A user turns this lever with finger and thumb to switch a magnetic base on or off. Heights are measured outward from the base's front face, on the pivot axis.

- It turns in the cover's hole, 26.3 mm at height 0 and opening outward by 1 degree per side. The cover and its label end at height 4.
- A driver behind the cover retains it. The driver's flat stem, 18 x 4 mm and 18 mm long, starts 0.2 mm below the datum, centred 2 mm off the axis towards the lever's pointing end. It tapers by half a degree per side and is cemented in.
- Torque: up to 2 N m.
- Swing: 48 degrees to each side of upright, never passing the base's sides, 26.5 mm from the axis.
- Projection: no more than 35 mm.
- Oil, coolant and gloved hands.
- 4,000 needed a year.

With 2 N m to apply by hand, length matters first. The blade reaches 30 mm one way and 11.5 mm the other, so finger and thumb press with 2000/41.5 = 48 N each. At 48 degrees its tip corner lies 24.1 mm to the side of the axis, inside the base's side.

It is injection-moulded in ABS. A 26 mm disc, which its draft narrows to 25.85 mm at the datum, forms the journal, with 0.45 to 0.5 mm of play in the cover, and rises 4.5 mm above the label so that the 17 mm high blade clears it. The whole lever projects 25.5 mm.

A solid blade and disc would sink and cool slowly, so both are cored from behind; the disc keeps walls of about 2.5 mm. A boss surrounds the stem's pocket right down to the stem's root, so the thin stem is not left to twist on its own. The pocket has 0.1 mm at each side for cement. Draft of half a degree to one degree lets the cores draw.

The part in CadQuery (millimetres):

```python
"""Switch lever. The blade points along +X."""

import cadquery as cq

DRAFT = 1
PLATE_T = 3.8
LABEL_T = 0.2
DISC_WALL = 2.5
DISC_D, DISC_H = 26, 4.5
BLADE_H, BLADE_TIP, BLADE_TAIL, BLADE_W = 17, 30, 11.5, (5.5, 11.5, 11)  # widths at tip, axis and tail
STEM = (18, 4, 18)
STEM_OFF, STEM_PLAY, STEM_WALL, END_PLAY = 2, 0.2, 1.5, 0.2

root = PLATE_T + LABEL_T + DISC_H
tip, middle, tail = (w / 2 for w in BLADE_W)

blade = (
    cq.Workplane("XY", origin=(0, 0, root))
    .moveTo(BLADE_TIP, tip)
    .threePointArc((0, middle), (-BLADE_TAIL, tail))
    .lineTo(-BLADE_TAIL, -tail)
    .threePointArc((0, -middle), (BLADE_TIP, -tip))
    .close()
    .extrude(BLADE_H + 1, taper=DRAFT)
)
crown = (
    cq.Workplane("XZ")
    .moveTo(BLADE_TIP, root + BLADE_H - 1.5)
    .threePointArc((10, root + BLADE_H), (-BLADE_TAIL + 5, root + BLADE_H - 1))
    .tangentArcPoint((-BLADE_TAIL, root + BLADE_H - 5), relative=False)
    .lineTo(-BLADE_TAIL, root)
    .lineTo(BLADE_TIP, root)
    .close()
    .extrude(middle + 1, both=True)
    .edges(cq.selectors.NearestToPointSelector((BLADE_TIP, 0, root + BLADE_H - 1.5)))
    .fillet(1.5)
)

disc = cq.Workplane("XY", origin=(0, 0, root)).circle(DISC_D / 2).extrude(-root, taper=DRAFT / 2)
cavity = (
    cq.Workplane("XY")
    .circle(DISC_D / 2 - DISC_WALL)
    .extrude(root - DISC_WALL, taper=DRAFT)
    .faces(">Z")
    .edges()
    .fillet(0.8)
)

# boss that backs the driver's stem down to its root
boss_outline = (
    cq.Sketch()
    .rect(*(size + STEM_PLAY + 2 * STEM_WALL for size in STEM[:2]))
    .vertices()
    .fillet(STEM_WALL)
)
boss = (
    cq.Workplane("XY", origin=(STEM_OFF, 0, root - DISC_WALL))
    .placeSketch(boss_outline)
    .extrude(DISC_WALL - root, taper=DRAFT)
)

# seat for the driver's stem
seat = (
    cq.Workplane("XY", origin=(STEM_OFF, 0, -END_PLAY))
    .rect(STEM[0] + STEM_PLAY, STEM[1] + STEM_PLAY)
    .extrude(root + BLADE_H - 2.5, taper=DRAFT / 2)
)

# cores the blade out
core = (
    cq.Workplane("XY", origin=(0, 0, root))
    .polyline([
        (DISC_D / 2 + 0.2, -2.6),
        (BLADE_TIP - 2.5, -1.2),
        (BLADE_TIP - 2.5, 1.2),
        (DISC_D / 2 + 0.2, 2.6),
    ])
    .close()
    .extrude(BLADE_H - 3, taper=DRAFT)
)

result = blade.intersect(crown).union(disc).cut(cavity).union(boss).cut(seat).cut(core)
```
